The coil of a valve solenoid needs a shell that carries its magnetic flux and protects it. Distances run outward from the valve body's end face.

- The shell is clamped between that face and a plastic nut at 73.5 mm.
- A steel washer, 60 mm across, lies between 1.6 and 5.6 mm. It must be held for good, in metal contact, since it earths the shell.
- The wound bobbin is 56 mm across and ends at 69 mm. A flat steel ring, 55 mm across and 2 thick, follows.
- The solenoid's tube, 32 mm across, passes through. The coil must slide off it.
- A connector carrier, 23.75 mm wide, sticks out sideways between 5.4 and 31.4 mm. It is already fitted when the shell slides on from the nut's side.
- The armature, 22.6 mm across, sets the flux to be carried.
- Plastic is later injected round the winding.
- The manifold lies 41.5 mm below the axis.
- Damp air at 40 °C; 100,000 a year.

A closed cup in soft steel suits deep drawing, so the can is drawn from DC01 sheet and zinc-plated against damp.

- **Wall:** 63 mm outside and 2.5 thick gives 475 mm² for the flux, and about 407 beside the notch. The armature's full section is 401 mm², so the wall does not choke it. Inside, 1 mm is left round the winding for plastic.
- **Bottom:** the corner's radius is 4 mm outside and 1.5 mm inside, so the 55 mm ring lies flat. A punch that sharp, at 0.6 of the sheet's thickness, would tear the cup. The blank, about 145 mm across, is also 2.4 times the cup's mean diameter, where one draw manages about 2. So the can takes at least two draws, over punch radii of about 10 mm, and its corner is then struck down to size. The 32.3 mm hole clears the tube. At its edge the bottom alone gives the flux only 254 mm², but 457 together with the steel ring, which must therefore not be left out.
- **Mouth:** turned out to 60 mm for a depth of 5.6, it leaves a 1 mm shoulder for the washer. The 1.5 mm rim is rolled 0.9 mm inward over it, which holds the washer and earths the can.
- **Notch:** 26.5 mm wide, it runs 33 mm in from the rim. Because it is open at the rim, the can slides on past the carrier.

The model, in OpenSCAD:

```openscad
// Coil can.

$fn = 192;

CAN_D = 63;
CAN_L = 73.5;
CAN_R = 4;
CAN_LIP = 0.6;  // the rim is rolled in
CAN_LIP_L = 2.5;
CAN_T = 2.5;
COIL_BORE = 32.3;
SEAL_GAP = 1.6;  // room of the O-ring between coil and body
FLUX_D = 60;  // the rim clamps the flux washer on a shoulder, which also earths the can
FLUX_T = 4;
LIP_GRIP = 0.9;
BOBBIN_Z = SEAL_GAP + FLUX_T;
NOTCH_W = 26.5;
NOTCH_L = 33;
NOTCH_R = 1.5;

// Points of an arc about c, from angle a0 to a1
function arc(c, r, a0, a1, steps = 24) =
    [for (i = [0:steps]) let (a = a0 + (a1 - a0) * i / steps) c + r * [cos(a), sin(a)]];

module shell() {
    corner = [CAN_D / 2 - CAN_R, CAN_L - CAN_R];
    rotate_extrude()
        polygon(concat(
            [[CAN_D / 2 - CAN_LIP, 0], [CAN_D / 2, CAN_LIP_L]],
            arc(corner, CAN_R, 0, 90),
            [[COIL_BORE / 2, CAN_L], [COIL_BORE / 2, CAN_L - CAN_T]],
            arc(corner, CAN_R - CAN_T, 90, 0),
            [
                [CAN_D / 2 - CAN_T, BOBBIN_Z],
                [FLUX_D / 2, BOBBIN_Z],
                [FLUX_D / 2, SEAL_GAP],
                [FLUX_D / 2 - LIP_GRIP, 0]
            ]
        ));
}

module notch() {
    translate([0, CAN_D, 0])
        rotate([90, 0, 0])
            linear_extrude(CAN_D)
                offset(r = NOTCH_R)
                    offset(delta = -NOTCH_R)
                        square([NOTCH_W, 2 * NOTCH_L], center = true);
}

module can() {
    difference() {
        shell();
        notch();
    }
}

can();
```
